A 680 g quadcopter stands on four of these, one under each arm. Datum: the flat pad under the arm, centred 77.5 mm from the craft's middle. The pad is 29 mm long along the arm and 19 mm wide, with round ends. It has a 3.8 mm hole in its centre and a 1.6 mm screw hole, 7 mm deep, 9 mm to each side of it along the arm.

The camera hangs in the middle, down to 97 mm below the pads, and must stay at least 15 mm off the ground. For a steady stance the foot should touch down between 95 and 130 mm from the craft's middle. In a hard landing one leg takes 20 N. Expect short grass, dry weather and beginners. We ship 80,000 a year, and each must go on from below with a screwdriver.

Hard landings by beginners call for a leg that bends and springs back, so it is moulded in PP. It is 119 mm high, which leaves the camera 22 mm off the ground. It curves outward from the pad to a foot between 103 and 121 mm from the middle.

The section is a channel with 1.3 mm side walls, open toward the craft. That is stiff for its weight, and the open side lets one core form the whole recess. The depth along the arm grows from about 11 mm near the foot to 25 mm at the pad, where the foot's offset bends it most.

The foot flares to 23 mm wide so that it does not sink into grass, and is cored from its sole, which keeps the wall between 1.3 mm and about 2.7 mm, thickest just above the sole on the outside.

On top, a 3.6 mm peg locates the leg. Two screws pass through a roof 2.5 to 2.7 mm thick, which they reach from below through the open channel. A shallow panel is sunk into the outer face.

CAD program (CadQuery, mm):

```python
"""Leg. A channel that is open toward the body, with a sunk panel outside.

The origin is on the ground under the craft's middle; x, also called u, runs outward along the arm, and z up.
The pad under the arm lies at z = 119, its centre at x = 77.5.
"""

from math import radians, tan
import cadquery as cq

DRAFT = 1.0
CLEAR_D = 2.3
DECK_Z = 119
PAD_U = 77.5
LEG = [(120, 65.2, 90.1, 7.8), (102, 72.4, 97.5, 7.2), (84, 84.2, 102.8, 6.6), (66, 93, 106.8, 6.2), (48, 98.3, 110, 5.9),
       (30, 101.6, 112.4, 5.6), (12, 103.6, 114, 5.7)]  # z, inner u, outer u, half width
FOOT = [(0, 103, 120.6, 11.5), (2.2, 102.8, 121, 11.6), (13, 103.3, 114.2, 5.9)]
LEG_WALL, LEG_EDGE, LEG_DRAFT, LEG_RECESS_Z = 1.3, 1, 1.2, 15.6
PANEL_Z, PANEL_W, PANEL_DEPTH = (20, 111), 5.4, 0.5
LEG_SCREW_U, LEG_SCREW_Z, LEG_SEAT_DRAFT, LEG_PEG_D = (68.5, 86.5), 116.5, 0.6, 3.6


def slope(angle):
    return tan(radians(angle))


def leg_section(z, inner, outer, half, nose, edge=LEG_EDGE):
    """Flat toward the body and round outside; the sides narrow outward by the draft."""
    narrow = half - (outer - inner) * slope(LEG_DRAFT)
    section = (
        cq.Sketch()
        .polygon([(inner, -half), (outer, -narrow), (outer, narrow), (inner, half), (inner, -half)])
        .vertices(">X").fillet(nose * narrow)
        .reset()
        .vertices("<X").fillet(edge)
        .reset()
    )
    return section.faces().val().outerWire().moved(cq.Location((0, 0, z)))


def leg_seat(u):
    """The height of the recess's roof, on which the screws bear."""
    return LEG_SCREW_Z - (u - LEG_SCREW_U[0]) * slope(LEG_SEAT_DRAFT)


def foot_room(inset=LEG_WALL):
    """The foot is cored from its sole."""
    sections = [leg_section(z, inner + inset, outer - 1.2 * inset, half - 1.2 * inset, 0.85, 0.5)
                for z, inner, outer, half in (FOOT[0], FOOT[-1])]
    return cq.Workplane(obj=cq.Solid.makeLoft(sections, True))


foot = cq.Workplane(obj=cq.Solid.makeLoft([leg_section(*row, 0.85) for row in FOOT], True))
leg_form = (
    cq.Workplane(obj=cq.Solid.makeLoft([leg_section(*row, 0.62) for row in LEG]))
    .union(foot)
    .intersect(cq.Workplane().box(4 * PAD_U, PAD_U, DECK_Z, centered=(True, True, False)))
)

near, far = LEG[0][1] - 5, FOOT[0][2]
recess_side = (
    cq.Workplane("XZ")
    .polyline([(near, LEG_RECESS_Z - 1), (far, LEG_RECESS_Z + 0.3), (far, leg_seat(far)), (near, leg_seat(near))])
    .close()
    .extrude(PAD_U, both=True)
)
recess_sections = [leg_section(z, inner - 3, outer - 1.2 * LEG_WALL, half - LEG_WALL, 0.5) for z, inner, outer, half in LEG]
recess = cq.Workplane(obj=cq.Solid.makeLoft(recess_sections)).intersect(recess_side)
panel = (
    cq.Workplane("YZ", origin=(far, 0, sum(PANEL_Z) / 2))
    .slot2D(PANEL_Z[1] - PANEL_Z[0], PANEL_W, 90)
    .extrude(near - far)
    .cut(leg_form.translate((-PANEL_DEPTH, 0, 0)))
    .solids(">X")
)
peg = cq.Workplane(origin=(PAD_U, 0, DECK_Z)).circle(LEG_PEG_D / 2).extrude(3, taper=DRAFT)
bores = (
    cq.Workplane(origin=(0, 0, LEG_SCREW_Z - 1))
    .pushPoints([(u, 0) for u in LEG_SCREW_U])
    .circle(CLEAR_D / 2)
    .extrude(DECK_Z - LEG_SCREW_Z + 1)
)

result = leg_form.cut(recess).cut(foot_room()).cut(panel).union(peg).cut(bores)
```
